When this oil pump's motor reverses, a ring around the outer rotor must swing half a turn to a stop, so that oil still leaves by the same port. Design the part that makes the rotor carry the ring round, in both directions and even in a drained pump.

Measure from the rotor's axis and from the ring's face on the pocket floor. The rotor's rim is plain steel, 31.95 mm across. The ring's bore is 32 mm. A recess in it, open to the floor, is 5.3 mm deep and reaches radius 16.6 mm over 330°. The remaining 30° stands as an ear, which your part can push from either side.

The ring's own friction is estimated at 2 N mm; exceed it several times over. Once the ring is on its stop, the rotor runs on at about 1230 r/min for whole shifts, and your part must slip on it, normally in ISO VG 46 oil. Quantity: 6,000 a year.

Friction has to be there before any oil is, so the part is an open band that grips the rim by its own spring. It is blanked from hard spring-steel strip and rolled 28° further than it sits. Fitted, it covers 326°, so the ends still don't meet when it is free. I estimate the grip at 13 N mm, to be tested, against 2 N mm on the ring.

Opening it onto the rotor moves its mean radius from 14.9 to 16.175 mm. At 0.4 mm thick that bends it to 206,000 x 0.2 x (1/14.9 − 1/16.175), or about 220 MPa, which is modest for hard strip.

The two plain ends work alike, one for each rotation. The leading end pushes the ear over 0.375 mm of its thickness. At the stop this push tends to open the band, which eases the grip while it slips. Even at full grip the heat is only 0.013 N m x 129 rad/s = 1.7 W.

The band clears the recess by 0.225 mm outside. Its 5 mm width leaves 0.3 mm endways.

The part in build123d (millimetres):

```python
"""Drag band. Grips the outer rotor with about 13 N mm, wet or drained; one end pushes the ring's ear, and eases the grip at the stop."""

from math import cos, radians, sin
from build123d import *

OUTER_D = 32
RIM_PLAY = 0.05
DRAG_T = 0.4
DRAG_W = 5
DRAG_ARC = 326


def on_circle(radius, angles):
    return [(radius * cos(radians(a)), radius * sin(radians(a))) for a in angles]


def open_ring(inner, outer, gap):
    """A ring about the origin that lacks gap degrees at the top."""
    with BuildSketch() as ring:
        Circle(outer)
        Circle(inner, mode=Mode.SUBTRACT)
        Polygon((0, 0), *on_circle(2 * outer, (90 - gap / 2, 90 + gap / 2)), align=None, mode=Mode.SUBTRACT)
    return ring.sketch


DRAG_R = (OUTER_D - RIM_PLAY) / 2

with BuildPart() as band:
    extrude(open_ring(DRAG_R, DRAG_R + DRAG_T, 360 - DRAG_ARC), DRAG_W)

result = band.part
```
